A motor's terminal box stands on a machined iron pad, and coolant must not creep in between. We need 2,000 seals a year for that joint.

The pad is 78 x 59 mm. From its centre, the box's four M5 screws are at x = -7 and 31, y = -21.5 and 22.5. Two M4 screws for the terminals pass through at (-30, -24) and (-30, 6), and an M6 earth screw at (12, 22.5). The motor's leads rise through a 33 mm hole in the pad at (17, -4.5); the hole above it in the box is 20 mm.

The box is 1.2 mm sheet steel with a flat floor. The screws must stay tight for years without being touched, with the pad at up to 115 °C. Splash is the worst it meets; there is no pressure.

With a flat floor on a machined pad there is little unevenness to fill, and a thick soft seal would creep and let the screws go slack. So this is thin nitrile-bonded fibre sheet, 0.5 mm, which sits at 0.43 once the screws are tight. A steel-rule die cuts the outline and every hole in one stroke.

The outline follows the pad, 78 x 59, with 3 mm corners. The screw holes are 5.5, 4.5 and 6.6, plain clearance for M5, M4 and M6. The opening for the leads is 32, so it stands half a millimetre inside the pad's 33 mm hole all round.

The narrowest strips are just over 3 mm: one between the lead opening and the nearest M5 hole, one between an M4 hole and the edge. Both lie right beside a screw.

CAD program (CadQuery, mm):

```python
"""Box gasket. The origin is under the middle of the box's floor; the pad's centre is at x = 10, y = 12.5."""

import cadquery as cq

CLEARANCE = {2.5: 2.9, 3: 3.4, 4: 4.5, 5: 5.5, 6: 6.6, 8: 9}
REAR_SEAM = 438
REAR_FACE = 497
REAR_L = REAR_FACE - REAR_SEAM
NECK_FROM = -32
NECK_TO = 46
BOX_X = -17
BOX_Y = 455
BOX_GASKET_T = 0.5
BOX_SPOTS, BOX_SCREW = [(3, -9), (41, -9), (3, 35), (41, 35)], (5, 10)
EARTH_SPOT, EARTH_SCREW = (22, 35), (6, 12)
LEAD_SPOT = (27, 8)
LEAD_WAY = 33
BLOCK_SPOT = (-20, 3.5)
STUD_PITCH = 30
BLOCK_SCREW = (4, 16)
BLOCK_SPOTS = [(BLOCK_SPOT[0], BLOCK_SPOT[1] + side * STUD_PITCH / 2) for side in (-1, 1)]
NECK_SCREWS = [*((spot, BOX_SCREW[0]) for spot in BOX_SPOTS), *((spot, BLOCK_SCREW[0]) for spot in BLOCK_SPOTS), (EARTH_SPOT, EARTH_SCREW[0])]

gasket = (
    cq.Workplane("XY")
    .center(-(NECK_FROM + NECK_TO) / 2 - BOX_X, REAR_SEAM + REAR_L / 2 - BOX_Y)
    .box(NECK_TO - NECK_FROM, REAR_L, BOX_GASKET_T, centered=(True, True, False))
    .edges("|Z")
    .fillet(3)
)
for spot, d in [(LEAD_SPOT, LEAD_WAY - 1), *((spot, CLEARANCE[d]) for spot, d in NECK_SCREWS)]:
    gasket = gasket.faces(">Z").workplane(origin=(0, 0, 0)).pushPoints([spot]).hole(d)

result = gasket
```
